Rear panel of a drinks cabinet, 150 a year. It keeps the case square and carries a mirror in front and the lighting supply behind. Positions are from its centre, seen from behind.

- Opening in the case: 788 x 793 mm. The panel bears on a shoulder 12 mm wide all round; the space behind the shoulder is 24 mm deep.
- The outer 12 mm of the opening at left and right is a stopped rebate in the case's side. The cutter leaves a 6 mm radius between the shoulder and each end of the rebate, so at the shoulder it is only 781 mm high.
- Pilots for 3 mm screws in the shoulder: at 0 and ±280 along each edge, 388 out at the sides and 390.5 at top and bottom.
- A 5.8 kg mirror is taped to the front and stands on the case's floor.
- Driver, 14 mm thick, must not project from the case. Centre 330 left, 210 up; two lugs 112 apart vertically.
- A terminal strip sits 110 mm above the driver. The mains lead drops below it and needs strain relief.
- Wires enter the case 330 either side, 388.5 up, without chafing.
- The panel must be removable.

Depth is the tight dimension: 24 mm behind the shoulder, less a 14 mm driver, leaves 10 mm. A 9 mm plywood panel fits with 1 mm to spare, is stiff in its plane and holds short screws for the fittings.

It is routed to 787 x 792 mm, half a millimetre clear on each side. Corners of 30 mm radius clear the round ends of the side rebates without hand fitting: 382 mm out, where the rebates begin, the panel's edge is 389.6 mm up and the rebate ends at 390.5 mm. Half a millimetre of play each way just uses that up, so the radius must not be made smaller. Twelve 3.2 mm holes, countersunk to 6 mm, take the screws. There is no glue, so the panel comes out, yet screws on all four edges hold the case square.

Two 8 mm holes take rubber grommets for the wires. The driver and two lead clips have 2.5 mm pilots, and the terminal strip 1.6 mm ones. The clips sit 100 mm above and 330 mm below the centre, so a tug on the lead does not reach the driver. Every hole is drilled from the rear face.

CAD program (CadQuery, mm):

```python
"""Back."""

import cadquery as cq

WIDTH = 800
HEIGHT = 1550
STAND_H = 745
BOARD = 18  # the board with its veneers
BACK_T = 9
REBATE = 12
BACK_PLAY = 1
BACK_R = 30
PILOT_D = 2.5
BACK_HOLE = 3.2
BACK_SINK = 6
BACK_ROW = [-280, 0, 280]  # the screws along each edge of the back
CASE_H = HEIGHT - STAND_H
INNER_W = WIDTH - 2 * BOARD
INNER_H = CASE_H - 2 * BOARD
REBATE_L = INNER_H + 2 * REBATE
BACK_W = INNER_W + 2 * REBATE - BACK_PLAY
BACK_H = REBATE_L - BACK_PLAY
BACK_SCREWS = [p for s in (1, -1) for u in BACK_ROW
               for p in ((u, s * (INNER_H + REBATE) / 2), (s * (INNER_W + REBATE) / 2, u))]
LIGHT_T = 8
WIRE_X = 330
GROMMET_D = 8
DRIVER_PITCH = 112
DRIVER_Y = 210
POLE_PITCH = 8
TERMINAL_Y = 320
TERMINAL_PILOT = 1.6
CLIP_REACH = 10.5
CLIP_Y = (100, -330)
GROMMETS = [(-s * WIRE_X, (INNER_H + LIGHT_T) / 2) for s in (1, -1)]
DRIVER_SCREWS = [(-WIRE_X, DRIVER_Y + s * DRIVER_PITCH / 2) for s in (1, -1)]
TERMINAL_SCREWS = [(s * POLE_PITCH / 2 - WIRE_X, TERMINAL_Y) for s in (1, -1)]
CLIP_SCREWS = [(CLIP_REACH - WIRE_X, y) for y in CLIP_Y]

back = (
    cq.Workplane("XY")
    .rect(BACK_W, BACK_H)
    .extrude(-BACK_T)
    .edges("|Z")
    .fillet(BACK_R)
    .pushPoints(BACK_SCREWS)
    .cskHole(BACK_HOLE, BACK_SINK, 90)
    .pushPoints(GROMMETS)
    .hole(GROMMET_D)
    .pushPoints(DRIVER_SCREWS + CLIP_SCREWS)
    .hole(PILOT_D)
    .pushPoints(TERMINAL_SCREWS)
    .hole(TERMINAL_PILOT)
)

result = back
```
